The last gear of a hobby servo is also its output shaft: it turns the user's arm through 180° and drives the angle sensor.

Heights are from the servo's base, angles about the gear's own axis.
- Driven by a glass-filled nylon pinion: 14 teeth, module 0.5, 20°, tip 7.85 mm, tooth 0.66 mm on the pitch circle, 11 mm away at 0°, heights 27.7 to 32.85.
- Above 32.85, a wheel of 14.3 mm turns on that same axis.
- Lower bearing: fixed post, 5.94 mm, ending at 29.5. Upper: bronze bush, 6 mm bore, 37 to 40.
- Sensor shaft: 3 mm with 2 mm flats, from the post up to 32.15. No play allowed.
- Fixed stops at ±65°, from radius 5.1 and height 33 up; they must act 95° either side of centre.
- Arm: 25-tooth spline, 5.9 mm, 3.8 mm long, ending at 45; central 2.9 mm thread-forming screw.

Stall torque 0.43 N m, greased, indoors. 30,000 a year.

Gear, shaft, spline and stop in one piece call for moulding. Acetal slides well on bronze and pairs well with nylon, but this pinion's glass fibres wear it faster than plain nylon would. The grease slows that; how long the teeth last is still to be tried on the first servos.

Thirty teeth with a 4.8 mm face suit the 11 mm centres. The mating tooth is thin, so mine can be thick, 1.02 mm at the root: 6 × 57 N × 0.83 / (4.8 × 1.02²) = 57 MPa at stall, below acetal's yield of about 65 MPa.

The wheel is cored from below, leaving a 1.3 mm web and a rim about as thick, so it shrinks evenly. A 6 mm seat turns on the post and a 5.96 mm journal in the bush, with a shoulder 0.15 mm below the bush to limit end play. Four small ribs in the sensor's slot stand 1.9 mm apart and crush on the 2 mm flats.

The stop lug is 40° wide and points away from the pinion at centre, so it meets the stops after 180 - 65 - 20 = 95°. The arm's screw forms its thread in a 2.3 mm bore.

CAD program (FreeCAD, mm):

```python
"""Output gear."""

import math
import FreeCAD as App
import Part
from FreeCAD import Vector

EDGE_R = 0.3
HEIGHT = 39
DRAFT = 1
DEEP_DRAFT = 0.6
ROOT_R = 0.3
SMALL_LEAD_IN = 0.15
PLAY = 0.15
PAD_H = 0.5
BOSS_H = 1.3
PAD_Z = HEIGHT + PAD_H
BOSS_Z = PAD_Z + BOSS_H
PINION, WHEEL = 0, 1
MESH_4 = (0.5, (14, 30), (7.85, 15.8), 0.66, 0.1, (0.3, 0.3))  # module, teeth, tips, thickness, backlash, gaps
PRESSURE_ANGLE = 20
DECK = 23.5
THRUST_H = 0.3
GEAR_GAP = 0.35
END_PLAY = 0.15
FIRST_FACE = 1.2
SECOND_FACE = 2
OUTPUT_FACE = 4.8
FIRST_L = FIRST_FACE + SECOND_FACE + 2 * GEAR_GAP
FIRST_Z = DECK + THRUST_H
THIRD_Z = FIRST_Z + FIRST_L
SPLINE_D, SPLINE_ROOT, SPLINE_TEETH = 5.9, 5.35, 25
SPLINE_FLANK, SPLINE_CREST = 5.75, 0.55  # the round crest begins at this diameter, and takes this share of a pitch
HORN_BORE = 2.3
SPLINE_L, SPLINE_TOP, HORN_BORE_DEPTH = 3.8, 45, 11
OUTPUT_WEB, OUTPUT_RIM_D = 1.3, 11.2
HUB_D, HUB_Z, SHOULDER_D = 8.2, 26.5, 7.1
LUG_R, LUG_H, LUG_ANGLE = 6.9, 2.8, 40
OUTPUT_Z = THIRD_Z
WHEEL_TOP = OUTPUT_Z + OUTPUT_FACE
BUSH_PLAY = 0.04
TOWER_SEAT = 6
TOWER_TOP = 29.5
BUSH_BORE = 6
BUSH_L = 3
BUSH_LIP = 0.8
JOURNAL_D = BUSH_BORE - BUSH_PLAY
BUSH_Z = BOSS_Z - BUSH_LIP - BUSH_L
POT_SHAFT, POT_FLATS, SLOT_DEPTH = 3, 2, 3
SLOT_GRIP, CRUSH_R, SLOT_RIB_PITCH = 0.1, 0.4, 1.4  # four crush ribs take the play out of the output gear's slot


def up(z):
    return Vector(0, 0, z)


def polar(r, degrees, z):
    return Vector(r * math.cos(math.radians(degrees)), r * math.sin(math.radians(degrees)), z)


def lean(height, degrees=DEEP_DRAFT):
    return height * math.tan(math.radians(degrees))


def teeth(z, mesh, gear):
    """Involute teeth with round roots. A wheel has a tooth on +x, a pinion a gap."""
    module, counts, tips, thickness, backlash, gaps = mesh
    count, gap = counts[gear], gaps[gear]
    angle, step = math.radians(PRESSURE_ANGLE), 360 / count
    base, tip = module * count / 2 * math.cos(angle), tips[gear] / 2
    root = module * (sum(counts) / 2 - gap) - tips[1 - gear] / 2
    foot = max(base, root + gap * module)
    if gear == WHEEL:
        thickness = module * (math.pi - backlash) - thickness

    def half(r):
        roll = math.acos(base / r)
        return math.degrees(thickness / (module * count) + math.tan(angle) - angle - math.tan(roll) + roll)

    flank = [foot, foot + 0.4 * (tip - foot), tip]
    edges = []
    for k in range(count):
        middle = step * (k if gear == WHEEL else k + 0.5)
        rising = [polar(r, middle - half(r), z) for r in flank]
        falling = [polar(r, middle + half(r), z) for r in reversed(flank)]
        edges.append(Part.Arc(*rising).toShape())
        edges.append(Part.LineSegment(rising[-1], falling[0]).toShape())
        edges.append(Part.Arc(*falling).toShape())
        edges.append(Part.Arc(falling[-1], polar(root, middle + step / 2, z), polar(foot, middle + step - half(foot), z)).toShape())
    return Part.Face(Part.Wire(edges))


def turned(points):
    """A solid of revolution about z from its (radius, z) profile."""
    profile = Part.makePolygon([Vector(r, 0, z) for r, z in points + points[:1]])
    return Part.Face(profile).revolve(Vector(0, 0, 0), Vector(0, 0, 1), 360)


def rims(solid, z, *radii):
    """The circular edges of a solid at height z whose radius is near one of these."""
    return [edge for edge in solid.Edges
            if abs(edge.CenterOfMass.z - z) < 0.01 and isinstance(edge.Curve, Part.Circle) and edge.isClosed()
            and any(abs(edge.Curve.Radius - r) < ROOT_R / 2 for r in radii)]


def socket(d, mouth, floor, lead_in=SMALL_LEAD_IN, angle=0):
    """The room of a round hole from z = mouth to z = floor, with its lead-in."""
    inward = math.copysign(lead_in, floor - mouth)
    return turned([(0, mouth), (d / 2 + lead_in, mouth), (d / 2, mouth + inward), (d / 2 - lean(abs(floor - mouth), angle), floor), (0, floor)])


def lug_outline(z, inset=0):
    """The lug's triangle at height z, with its sides moved inward by inset."""
    half_angle = math.radians(LUG_ANGLE / 2)
    apex = inset / math.sin(half_angle)
    end = LUG_R * math.cos(half_angle) - inset
    half_width = (end - apex) * math.tan(half_angle)
    corners = [Vector(-apex, 0, z), Vector(-end, half_width, z), Vector(-end, -half_width, z)]
    return Part.makePolygon(corners + corners[:1])


shoulder = BUSH_Z - END_PLAY
spline_z = SPLINE_TOP - SPLINE_L
blank = JOURNAL_D / 2 - lean(spline_z - BUSH_Z - BUSH_L)

# wheel, cored from below
gear = teeth(OUTPUT_Z, MESH_4, WHEEL).extrude(up(OUTPUT_FACE))
core_h = OUTPUT_FACE - OUTPUT_WEB
gear = gear.cut(Part.makeCone(OUTPUT_RIM_D / 2, OUTPUT_RIM_D / 2 - lean(core_h, DRAFT), core_h, up(OUTPUT_Z)))

# hub, thrust shoulder, journal and spline blank
shaft = turned([(0, HUB_Z), (HUB_D / 2 - lean(WHEEL_TOP - HUB_Z), HUB_Z), (HUB_D / 2, WHEEL_TOP), (SHOULDER_D / 2, WHEEL_TOP),
                (SHOULDER_D / 2 - lean(shoulder - WHEEL_TOP), shoulder), (JOURNAL_D / 2, shoulder), (JOURNAL_D / 2, BUSH_Z + BUSH_L),
                (blank, spline_z), (blank, SPLINE_TOP - SMALL_LEAD_IN), (blank - SMALL_LEAD_IN, SPLINE_TOP), (0, SPLINE_TOP)])
gear = gear.fuse(shaft).removeSplitter()
gear = gear.makeFillet(ROOT_R, rims(gear, WHEEL_TOP - OUTPUT_WEB, HUB_D / 2, OUTPUT_RIM_D / 2))

step = 360 / SPLINE_TEETH
edges = []
for k in range(SPLINE_TEETH):
    left, right = (polar(SPLINE_FLANK / 2, step * (k + side * SPLINE_CREST / 2), spline_z) for side in (-1, 1))
    edges.append(Part.LineSegment(polar(SPLINE_ROOT / 2, step * (k - 0.5), spline_z), left).toShape())
    edges.append(Part.Arc(left, polar(SPLINE_D / 2, step * k, spline_z), right).toShape())
    edges.append(Part.LineSegment(right, polar(SPLINE_ROOT / 2, step * (k + 0.5), spline_z)).toShape())
spline = Part.Face(Part.Wire(edges)).extrude(up(SPLINE_L))
gear = gear.cut(Part.makeCylinder(SHOULDER_D / 2, SPLINE_L, up(spline_z)).cut(spline))

# stop lug, pointing away from the pinion at mid-travel
lug = Part.makeLoft([lug_outline(WHEEL_TOP), lug_outline(WHEEL_TOP + LUG_H, lean(LUG_H))], True, True)
gear = gear.fuse(lug).removeSplitter()

# seat for the tower and ribbed slot for the sensor's shaft
gear = gear.cut(socket(TOWER_SEAT, HUB_Z, TOWER_TOP))
slot_w = POT_FLATS + PLAY
# a quarter turn keeps the cylinder's seam off the round ends of the slot
slot = Part.makeCylinder(POT_SHAFT / 2 + PLAY, SLOT_DEPTH, up(TOWER_TOP)).rotated(Vector(0, 0, 0), Vector(0, 0, 1), 90)
slot = slot.common(Part.makeBox(2 * POT_SHAFT, slot_w, SLOT_DEPTH, Vector(-POT_SHAFT, -slot_w / 2, TOWER_TOP)))
rib_x, rib_y = SLOT_RIB_PITCH / 2, (POT_FLATS - SLOT_GRIP + 2 * CRUSH_R) / 2
for x in (-rib_x, rib_x):
    for y in (-rib_y, rib_y):
        slot = slot.cut(Part.makeCylinder(CRUSH_R, SLOT_DEPTH, Vector(x, y, TOWER_TOP)))
gear = gear.cut(slot)

# bore for the arm's screw, with a rounded mouth
gear = gear.cut(Part.makeCone(HORN_BORE / 2 - lean(HORN_BORE_DEPTH), HORN_BORE / 2, HORN_BORE_DEPTH, up(SPLINE_TOP - HORN_BORE_DEPTH)))
gear = gear.makeFillet(EDGE_R, rims(gear, SPLINE_TOP, HORN_BORE / 2))

result = gear
Part.show(result)
```
